When a centrifuge's lock lets go, a sprung pusher has to raise the lid's striker by 7 mm so that it stays clear of the hook. Heights in mm are from the top of the base plate, which is 4.8 thick and has a 6.4 hole for the pusher to pass: the pusher slides upright in two 4.3 holes of the lock's frame, at 0 to 3 and at 39.5 to 42.5, meets the striker at 45 when the lid is shut, and must neither touch the tray's floor at -10.5 nor leave the frame, whose upper flange is to end the stroke. Its spring, 5.0 inside and 6.4 outside, stands on the lower flange and gives about 14 N at 28.8 length and 9 N at 35.8; liquid can drip in through the deck's slot above, and 3,000 pushers are needed a year.

A plain round rod is enough, turned from stainless 303 because spills can reach it. At 4 mm diameter it has 0.15 mm of play all round in the frame's holes and passes inside the spring.

The length of 53.5 mm follows from both ends of the stroke. With the lid shut, the foot hangs 8.5 mm below the plate's top, 2 mm clear of the tray. Raised by 7 mm, it still reaches 1.5 mm below the lower hole, so the rod stays guided at two places.

One groove, 3.2 mm across its floor and 31.9 mm above the plate, takes a retaining clip that does two jobs: the spring pushes on it from below, and it meets the upper flange after 7 mm. The spring's force enters the rod at the groove's upper shoulder, where it makes only 14 / (π × (2² − 1.6²)) = 3.1 MPa, and still under 10 MPa if the clip touches just a third of that ring. Both ends are chamfered 0.4 mm.

The part in build123d (millimetres):

```python
"""Lifter, upright as fitted. z = 0 is the bench, 27.5 below the base plate's top."""

from build123d import *

UP = (Align.CENTER, Align.CENTER, Align.MIN)
CUT = Mode.SUBTRACT
LEG_FOOT = 72.5
FRAME_T = 3.04
FRAME_TOP = 70
LIFTER_D = 4
LIFTER_FOOT = 19
LIFT = 7
CLIP_Z = FRAME_TOP - FRAME_T - LIFT - 0.6
CLIP_GROOVE = (CLIP_Z, CLIP_Z + 0.65, 3.2)  # for a DIN 6799 clip


def make_ring(bore_d, outside, height):
    with BuildPart() as ring:
        Cylinder(outside / 2, height, align=UP)
        if bore_d:
            Hole(bore_d / 2)
    return ring.part


with BuildPart() as rod:
    with Locations((0, 0, LIFTER_FOOT)):
        Cylinder(LIFTER_D / 2, LEG_FOOT - LIFTER_FOOT, align=UP)
    chamfer(rod.edges().filter_by(GeomType.CIRCLE), 0.4)
    start, end, floor = CLIP_GROOVE
    with Locations((0, 0, start)):
        add(make_ring(floor, 2 * LIFTER_D, end - start), mode=CUT)

result = rod.part
```
